Under a ring-shaped buoy hull, a steel frame is clamped on by four upright rods. At each rod a pad fills the space between the frame's flat foot and the curved hull.

Requirements, from the rod's axis at the foot's face:
- The foot is 100 mm wide, and reaches 83 mm toward the hull's axis and 75 mm away from it. The hull's lowest line is 120 mm above it.
- The hull is an oval ring, 380 mm half-width and 465 half-depth, on a radius of 770 mm. The rod stands at 785 mm.
- A 60 mm tube round the rod passes through the pad and ends level with the foot.
- A soft bed, 1.5 mm thick and 165 mm across, lies between pad and hull.
- The rod clamps with 60 kN, shared by tube and pad. Waves add 8 kN of push and 3.5 kN sideways.
- Always in sea water; it must not corrode or feed corrosion.
- 48 a year.

Steady clamping in sea water rules out a soft plastic that creeps and a metal that would join the corrosion circuit. Phenolic laminate avoids both faults: it is stiff and it insulates.

The pad is turned from rod, then its saddle is milled to the hull's double curve, with 1.5 mm left for the bed. Because the rod stands 15 mm outside the hull's lowest line, the saddle is not symmetrical, and the pad fits one way round.

The outside is 150 mm at the foot, with a 4 mm chamfer, and widens to about 175 at the hull, so it covers the whole 165 mm bed. About 10,000 mm² of its face meets the foot. Even if the tube stood short and the pad took all 60 kN, that is 6 MPa.

The bore is 60.25 mm, a glue fit on the tube, which keeps the pad central and passes side load into it.

The model, in build123d:

```python
"""Bottom pad, drawn upside down: the foot's face is at z = 0, the hull lies toward -z, and the hull's axis toward -x."""

from math import cos, pi, sin
from build123d import *

HULL_R, HULL_HALF_WIDTH, HULL_HALF_DEPTH = 770, 380, 465  # the ring's section is an upright oval
HULL_BANDS = 32  # the oval runs in conical bands, within 0.6 mm of the curve
BED_T = 1.5
ROD_R = 785
SLEEVE_HOLE = 60.25
PAD_D, PAD_FOOT_D, PAD_LAND, PAD_CHAMFER, PAD_SADDLE = 150, 180, 12, 4, 22
BOTTOM_PAD_H = 120


def half_section(points):
    """A sketch to revolve about z, from (diameter, z) points."""
    with BuildSketch(Plane.XZ) as section:
        Polygon(*[(d / 2, z) for d, z in points], align=None)
    return section.sketch


def hull_profile(inset=0):
    """(diameter, z) over the ring's upper half, from its outer rim to its inner one."""
    turns = [pi * k / HULL_BANDS for k in range(HULL_BANDS + 1)]
    return [(2 * (HULL_R + (HULL_HALF_WIDTH - inset) * cos(t)), round((HULL_HALF_DEPTH - inset) * sin(t), 6)) for t in turns]


def pad_outside(height):
    return [(PAD_D - 2 * PAD_CHAMFER, 0), (PAD_D, -PAD_CHAMFER), (PAD_D, -PAD_LAND), (PAD_FOOT_D, -height - PAD_SADDLE)]


def pad_seat(height):
    """(distance from the hull's axis, z) across the hull's crown, which lies this far under z = 0."""
    return [(d / 2, z - HULL_HALF_DEPTH - height) for d, z in hull_profile() if abs(d / 2 - ROD_R) < PAD_FOOT_D]


def about_hull(points):
    """What these points sweep about the hull's axis, which lies toward -x of a rod."""
    with BuildPart() as part:
        with BuildSketch(Plane.XZ):
            Polygon(*[(r - ROD_R, z) for r, z in points], align=None)
        revolve(axis=Axis((-ROD_R, 0, 0), (0, 0, 1)))
    return part.part


height = BOTTOM_PAD_H

with BuildPart() as part:
    revolve(half_section([(0, 0), *pad_outside(height), (0, -height - PAD_SADDLE)]), Axis.Z)
    add(about_hull(pad_seat(height - BED_T)), mode=Mode.SUBTRACT)
    Hole(SLEEVE_HOLE / 2)

result = part.part
```
